Two crossbars carry the forks of a driverless stacker. Design one bar that serves as both upper and lower, the lower one turned over; that makes 400 a year.

The forks hook on to ISO 2328 class 2A: lip 16 mm thick, its back sloping at 20 degrees, hook engagement 13 mm. Each fork is 100 mm wide and is locked by a sprung 8 mm pin from above. Users set the forks anywhere from 380 to 780 mm over both, in steps.

The bar is held from behind by two carriage cheeks whose outer faces are 204 mm from the centre. At each end a backrest stile is held by an M12 screw that reaches 22 mm in. A camera goes on the front face at mid-length, with two M4 screws 54 mm apart vertically.

A fork at its outermost place pulls forward with 10 kN and down with 5.9 kN.

The hook profile has to be accurate along the whole bar, so it is milled from sawn S355 flat, 100 x 30 mm. S355 also welds well to the cheeks.

The length is 780 mm, the forks' widest setting. There a fork's centre is at 340 mm, 136 mm outside the cheek. Its 10 kN bends the bar with 1.36 kN·m across the 30 mm thickness, about 100 MPa. The downward load adds about 16 MPa on the 100 mm depth.

Behind the lip the top edge is milled down by 13 mm, with the 20-degree slope. Twelve notches, 9 mm wide and 8 mm deep, take the 8 mm locking pins. They stand every 40 mm from 140 to 340 mm on each side.

The ends are tapped M12, 26 mm deep, and the face has two M4 threads for the camera. Every bar gets all of these, so one milling program covers both places.

The part in FreeCAD (millimetres):

```python
"""Fork bar."""

import math
import FreeCAD as App
import Part
from FreeCAD import Vector

FORK_X = 260
BAR_X = 390
FORK_BAR_T = 30
FORK_BAR_H = 100
LIP = 16
LIP_H = 13
LIP_ANGLE = 20
LIP_SLOPE = math.tan(math.radians(LIP_ANGLE))
LIP_ROOT = FORK_BAR_T / 2 - LIP - LIP_H * LIP_SLOPE
NOTCH_XS = [s * (FORK_X + 40 * k) for s in (-1, 1) for k in range(-3, 3)]  # the forks lock from 380 to 780 over both
LOCK_NOTCH = (9, 8)
EAR_W = 14
UNITS = {  # width, height, depth, sockets, screws
    "Depth camera": (130, 40, 34, 0, 2)}
SIDES = (-1, 1)
COARSE = {3: 0.5, 4: 0.7, 5: 0.8, 6: 1, 8: 1.25, 10: 1.5, 12: 1.75, 16: 2}
LEFT = Vector(-1, 0, 0)
RIGHT = Vector(1, 0, 0)
FORE = Vector(0, 1, 0)


def ears(unit, centre=(0, 0)):
    """Screw holes of a bought unit."""
    h = UNITS[unit][1]
    return [(centre[0], centre[1] + s * (h + EAR_W) / 2) for s in SIDES]


def tap(spot, way, d, depth):
    """Blind thread from spot along way, drilled three pitches deeper."""
    pitch = COARSE[d]
    core, floor = round(d - pitch, 1) / 2, depth + 3 * pitch
    thread = Part.makeCylinder(d / 2, depth, spot, way)
    drill = Part.makeCylinder(core, floor, spot, way)
    tip = Part.makeCone(core, 0, core * math.tan(math.radians(31)), spot + way * floor, way)
    return thread.fuse([drill, tip])


top, face = FORK_BAR_H / 2, FORK_BAR_T / 2
profile = [(-face, -top), (face, -top), (face, top), (face - LIP, top), (LIP_ROOT, top - LIP_H), (-face, top - LIP_H)]
points = [Vector(-BAR_X, y, z) for y, z in profile]
bar = Part.Face(Part.makePolygon(points + points[:1])).extrude(Vector(2 * BAR_X, 0, 0))

cuts = [Part.makeBox(LOCK_NOTCH[0], FORK_BAR_T, 2 * LOCK_NOTCH[1],
                     Vector(x - LOCK_NOTCH[0] / 2, -face, top - LOCK_NOTCH[1])) for x in NOTCH_XS]
for way in (LEFT, RIGHT):
    cuts.append(tap(way * BAR_X, way * -1, 12, 26))
for x, z in ears("Depth camera"):
    cuts.append(tap(Vector(x, face, z), FORE * -1, 4, 8))

result = bar.cut(cuts).removeSplitter()
Part.show(result)
```
